One of two frames at the sides of a case gripper; each carries a rail for a sliding fork.
- Datum: the tool flange's centre and face; X in the fork's direction, Z up.
- Top plate: underside at Z = -15, M6 screws at X = -50 and 25.
- Back plate: rear face at X = 65, M6 screws at Z = -60, -230 and -365.
- Tail plate: front face at X = -385, M6 screws at Z = -345 and -372.
- Rail: 15 wide and 450 long, hung at Z = -399, with eight M4 screws at 60 pitch from X = -370.
- Load with the fork out: 0.6 kN down and 130 N m, at X = -20.
- The gripper's weight counts against the robot's payload.
- 800 a year, the same part for both sides.

Every neighbour meets this part on an edge, so it is a flat plate with threads in its edges. At 15 mm it is as wide as the rail, and an M6 thread keeps 4.5 mm on each side. It is milled from 6061-T6, which needs no tooling and gives square edges.

The outline follows the load. A 69 mm deep arm backs the whole rail and ends at the tail plate. An 80 mm post beside the back plate takes the load up, and widens to 130 mm at the top for two screws well apart. The corner between arm and post has a 30 mm radius.

With the fork out, the load's line lies about 175 mm ahead of the post's middle. That bends the post with some 104 N m, or 6.5 MPa. The rest of the rectangle would be dead weight and is left out.

The part in CadQuery (millimetres):

```python
"""Side plate. It braces the back plate against the top plate, and carries the tail plate and a rail.
It is drawn lying flat: Y here is the brief's Z, and Z here runs through the plate's thickness."""

import cadquery as cq

PITCH = {4: 0.7, 6: 1}
AHEAD = (1, 0, 0)
BEHIND = (-1, 0, 0)
LEFT = (0, 1, 0)
RIGHT = (0, -1, 0)
PLATE_T = 15
BACK_X = 65
TAIL_X = -385
SIDE_Z = (-399, -330)
SIDE_POST = 80
SIDE_HEAD = 130
RAIL_HOLES = 8
RAIL_PITCH = 60


def tap(face, spots, d, depth):
    """Tapped holes at some spots of a face, with the core drilled three pitches deeper than the thread."""
    pitch = PITCH[d]
    thread = cq.Workplane(face).pushPoints(spots).circle(d / 2).extrude(-depth)
    core = cq.Workplane(face).pushPoints(spots).circle((d - pitch) / 2).extrude(-depth - 3 * pitch)
    return thread.union(core)


HEAD_X, POST_Z, ARM_Z = (BACK_X - SIDE_HEAD + 15, BACK_X - 40), (-60, -230, -365), (SIDE_Z[0] + 27, SIDE_Z[1] - 15)  # screws in a side plate's edges
RAIL_X = [(TAIL_X + BACK_X) / 2 + (k - (RAIL_HOLES - 1) / 2) * RAIL_PITCH for k in range(RAIL_HOLES)]

head_face = cq.Plane(origin=(0, -PLATE_T, PLATE_T / 2), xDir=(1, 0, 0), normal=LEFT)
post_face = cq.Plane(origin=(BACK_X, 0, PLATE_T / 2), xDir=(0, 1, 0), normal=AHEAD)
arm_face = cq.Plane(origin=(TAIL_X, 0, PLATE_T / 2), xDir=(0, 1, 0), normal=BEHIND)
rail_face = cq.Plane(origin=(0, SIDE_Z[0], PLATE_T / 2), xDir=(1, 0, 0), normal=RIGHT)

low, high, post, head = SIDE_Z[0], SIDE_Z[1], BACK_X - SIDE_POST, BACK_X - SIDE_HEAD

part = (
    cq.Workplane("XY")
    .polyline([(TAIL_X, low), (BACK_X, low), (BACK_X, -PLATE_T), (head, -PLATE_T), (head, -50), (post, -120), (post, high), (TAIL_X, high)])
    .close()
    .extrude(PLATE_T)
    .edges("|Z")
    .filter(lambda e: abs(e.Center().x - post) < 0.01)
    .fillet(30)
)

result = (
    part
    .cut(tap(head_face, [(x, 0) for x in HEAD_X], 6, 18))
    .cut(tap(post_face, [(z, 0) for z in POST_Z], 6, 18))
    .cut(tap(arm_face, [(z, 0) for z in ARM_Z], 6, 18))
    .cut(tap(rail_face, [(x, 0) for x in RAIL_X], 4, 12))
)
```
